Yearly, 400 of these wheels are needed to drive the long inner shaft of a robot's wrist. It meshes with a 32-tooth pinion, module 1.5, at a 60 mm centre distance. The shaft's seat is 9.98 mm in diameter and 14 mm long between a 14 mm shoulder, the datum, and a circlip; it has a seat for a 3 x 3 x 12 mm key. The pinion's teeth cover the first 13 mm from the shoulder. A separate rotating tube ends 2 mm before the shoulder, and a fixed plate stands 17 mm past it. The torque is 4.5 N·m at peak and reverses constantly, at up to 2,530 rpm in grease. The wheel must go on by hand, and come off again whenever the wrist is changed.

The centre distance fixes 48 teeth against the pinion's 32, with tips at 75 mm. The teeth are 12 mm wide and stay within the pinion's width. Hobbed and hardened 42CrMo4 suits the reversing load.

The small shaft is the difficulty. At a 5 mm radius, 4.5 N·m puts 900 N on the key. Over 9 mm of straight flank and 1.2 mm of height, that is 83 MPa, acceptable for steel but liable to hammer loose. An 18 mm hub therefore extends the bore by 2 mm to the full 14 mm and supports the whole key. The 10 mm bore slides on with 0.02 mm of play, and removable retaining compound fills the gap so that the key doesn't work.

Compound makes removal harder, so two M4 threads on a 32 mm circle take a puller. The hub faces the circlip, which leaves 5 mm between the toothed rim and the fixed plate.

The part in FreeCAD (millimetres):

```python
"""Axis 6 wheel. The shaft's shoulder, the datum, lies at z = 12; the hub points to -z, toward the circlip."""

import math
import FreeCAD as App
import Part
from FreeCAD import Vector

KEY = {3: (3, 1.8), 4: (4, 2.5), 6: (6, 3.5), 8: (7, 4)}  # DIN 6885, by width: height, depth in the shaft
LEAD_IN = 0.5
BACKLASH = 0.1


def polar(radius, angle):
    return radius * math.cos(math.radians(angle)), radius * math.sin(math.radians(angle))


def ring(circle, count, start=None):
    """Evenly spaced points on a bolt circle; without a start they straddle the x axis."""
    return [polar(circle / 2, (180 / count if start is None else start) + 360 * k / count) for k in range(count)]


def flipped(points):
    """The same points, seen from the other side."""
    return [Vector(p.x, -p.y, p.z) for p in points]


def tips(module, teeth):
    return module * (teeth + 2)


WHEEL_TEETH = (1.5, 48, 0, 12)  # module, teeth, start, end; the same on the wheels of axes 4, 5 and 6
GEAR_HUB, PULLER_POINTS = 18, ring(32, 2)  # the hub's diameter, and the places of the two threads for a puller
WHEEL_KEYWAY = (3, 10, -2, 12)  # width, shaft, start, end
WHEEL_TAP = 4


def turn(start, end):
    """The turned blank, with each outer corner broken."""
    module, teeth = WHEEL_TEETH[:2]
    hub, tip, bore = GEAR_HUB / 2, tips(module, teeth) / 2, WHEEL_KEYWAY[1] / 2
    points = [
        (hub - LEAD_IN, start), (hub, start + LEAD_IN), (hub, 0),
        (tip - LEAD_IN, 0), (tip, LEAD_IN), (tip, end - LEAD_IN), (tip - LEAD_IN, end),
        (bore + LEAD_IN, end), (bore, end - LEAD_IN), (bore, start + LEAD_IN), (bore + LEAD_IN, start),
    ]
    section = Part.Face(Part.makePolygon([Vector(r, 0, z) for r, z in [*points, points[0]]]))
    # The seam lies in a tooth gap, so that it splits no tooth
    section.rotate(Vector(0, 0, 0), Vector(0, 0, 1), 180 / teeth)
    return section.revolve(Vector(0, 0, 0), Vector(0, 0, 1), 360)


def half_gap(module, teeth, radius):
    """Half the angle of an involute tooth gap at that radius, in radians."""
    pitch, pressure = module * teeth / 2, math.radians(20)
    angle = math.acos(min(1, pitch * math.cos(pressure) / radius))
    return (math.pi * module + BACKLASH) / (4 * pitch) - math.tan(pressure) + pressure + math.tan(angle) - angle


def hob(m, teeth, start, end):
    """The room of a spur gear's gaps; a tooth stands on +x."""
    pitch = m * teeth / 2
    form = max(pitch - m, pitch * math.cos(math.radians(20)))
    flank = [Vector(*polar(r, math.degrees(half_gap(m, teeth, r))), start) for r in (form, pitch + 0.1 * m, pitch + 1.1 * m)]
    root = Vector(pitch - 1.25 * m, 0.75 * flank[0].y, start)
    other = flipped(flank)
    other_root = flipped([root])[0]
    gap = Part.Wire([
        Part.LineSegment(root, other_root).toShape(),
        Part.LineSegment(other_root, other[0]).toShape(),
        Part.Arc(*other).toShape(),
        Part.LineSegment(other[2], flank[2]).toShape(),
        Part.Arc(*flank[::-1]).toShape(),
        Part.LineSegment(flank[0], root).toShape(),
    ])
    prism = Part.Face(gap).extrude(Vector(0, 0, end - start))
    return [prism.rotated(Vector(0, 0, 0), Vector(0, 0, 1), 360 * (k + 0.5) / teeth) for k in range(teeth)]


def keyway_top(width, shaft):
    height, depth = KEY[width]
    return shaft / 2 - depth + height + 0.2


def broach(width, shaft, start, end):
    """A hub's keyway, on +x."""
    return Part.makeBox(keyway_top(width, shaft), width, end - start, Vector(0, -width / 2, start))


wheel = turn(*WHEEL_KEYWAY[2:])
taps = [Part.makeCylinder(WHEEL_TAP / 2, 12, Vector(x, y, 0)) for x, y in PULLER_POINTS]
result = wheel.cut([*taps, broach(*WHEEL_KEYWAY), *hob(*WHEEL_TEETH)])
Part.show(result)
```
